One 50-tooth gear is to serve two shafts in a wheel unit, giving 3,000 gears a year. On the steering shaft it takes drive from a pinion and passes 2.2 N m to the shaft. On the other shaft it only idles between a pinion and a second 50-tooth gear, 63.5 mm away.

The pinion has 16 teeth, module 1.25, 20°, profile shift +0.128, a face 10.5 mm wide, and runs at 41.91 mm centres. The second 50-tooth gear has a shift of +0.4. Both shafts have a hexagon 9.5 mm across flats and 7.3 mm long, with its corners turned to 10.7 mm across. The two gears overlap in plan, and their lower faces are 8.3 mm apart in height, so neither may be thicker than about 8 mm. Peak tooth load is 182 N, reversing. Grease, open air, some dust. Keep the weight down.

The centre distances call for a profile shift of +0.4 on 50 teeth, which a standard module 1.25 hob can cut. The gear is 16MnCr5, case-hardened against dust and reversals, with both faces ground afterwards.

It is 7.5 mm thick, which leaves 0.8 mm between the overlapping gears. Bending at 182 N is about 50 MPa, so the teeth have plenty in hand and the body can be light. Ring-shaped recesses 2.75 mm deep in both faces leave a 2 mm web. The rim under the roots is 1.5 mm, less than the tooth height, so it relies on that web in the middle.

The hub is 17 mm across and keeps about 3 mm of steel outside the corners of the hexagon. The broached bore is 9.6 mm across flats, 0.1 mm over the shaft, with rounded corners. There is also one small countersunk hole in the web.

CAD program (CadQuery, mm):

```python
"""Large gear."""

from math import acos, cos, degrees, pi, radians, sin, tan
import cadquery as cq


def polar(radius, angle, centre=(0, 0)):
    return (centre[0] + radius * cos(radians(angle)), centre[1] + radius * sin(radians(angle)))


LEAD = 0.4  # lead-in chamfer of the bore
PRESSURE_ANGLE = 20
BACKLASH = 0.06
MODULE, SHIFT = 1.25, 0.008  # profile shift for each tooth, in modules: +0.4 on 50 teeth
LARGE_TEETH = 50
LARGE_W = 7.5
RECESS_R, RECESS_DEPTH, RECESS_FILLET = 28.7, 2.75, 1
GEAR_HUB_R = 8.5
WEB_HOLE_D, WEB_HOLE_MOUTH, WEB_HOLE_R = 2.5, 3.1, 23.3
HEX_BORE = 9.6
HEX_CORNER = 0.6


def involute(teeth, radius, shift=0.0, thinning=0.0):
    """Half the angle that a tooth of module 1 covers at this radius, in degrees."""
    alpha = radians(PRESSURE_ANGLE)
    roll = acos(min(teeth / 2 * cos(alpha) / radius, 1))
    return degrees((pi / 2 + 2 * shift * tan(alpha) - thinning) / teeth + tan(alpha) - alpha - tan(roll) + roll)


def spur_teeth(teeth):
    """An involute gear with a tooth on +X."""
    shift, pitch = SHIFT * teeth, 360 / teeth
    root, tip = teeth / 2 + shift - 1.25, teeth / 2 + shift + 1
    start = max(teeth / 2 * cos(radians(PRESSURE_ANGLE)), root + 0.3)
    flank = [(MODULE * r, involute(teeth, r, shift, BACKLASH / MODULE)) for r in (start, (start + tip) / 2 - 0.1, tip)]
    outline = cq.Workplane("XY").moveTo(*polar(flank[0][0], -flank[0][1]))
    for k in range(teeth):
        turn = k * pitch
        rising, falling = ([polar(r, turn + side * a) for r, a in flank[::-side]] for side in (-1, 1))
        outline = (
            outline.threePointArc(rising[1], rising[2])
            .lineTo(*falling[0])
            .threePointArc(falling[1], falling[2])
            .threePointArc(
                polar(MODULE * root, turn + pitch / 2),
                polar(flank[0][0], turn + pitch - flank[0][1]),
            )
        )
    return outline.close()


def hexagon(flats):
    corner_r = flats / 2 / cos(radians(30))
    return cq.Workplane("XY").polyline([polar(corner_r, 60 * k) for k in range(6)]).close()


def hex_bore():
    return hexagon(HEX_BORE).extrude(LARGE_W).edges("|Z").fillet(HEX_CORNER)


def mouth(d, z, way=1):
    """The lead-in chamfer of a bore of diameter d in a face at z that looks up (1) or down (-1)."""
    return (
        cq.Workplane("XZ")
        .polyline([(0, z), (d / 2 + LEAD, z), (d / 2, z - way * LEAD), (0, z - way * LEAD)])
        .close()
        .revolve(360, (0, 0, 0), (0, 1, 0))
    )


def recess(hub_r):
    """The ring-shaped hollow in the lower face of a 50-tooth gear."""
    return (
        cq.Workplane("XY")
        .circle(RECESS_R)
        .circle(hub_r)
        .extrude(RECESS_DEPTH)
        .faces(">Z")
        .edges()
        .fillet(RECESS_FILLET)
    )


hollow = recess(GEAR_HUB_R)

gear = (
    spur_teeth(LARGE_TEETH)
    .extrude(LARGE_W)
    .cut(hollow)
    .cut(hollow.mirror("XY").translate((0, 0, LARGE_W)))
    .cut(hex_bore())
    .cut(mouth(HEX_BORE, 0, -1))
    .cut(mouth(HEX_BORE, LARGE_W))
    .copyWorkplane(cq.Workplane("XY", origin=(0, 0, LARGE_W - RECESS_DEPTH)))
    .pushPoints([(WEB_HOLE_R, 0)])
    .cskHole(WEB_HOLE_D, WEB_HOLE_MOUTH, 90)
)

result = gear
```
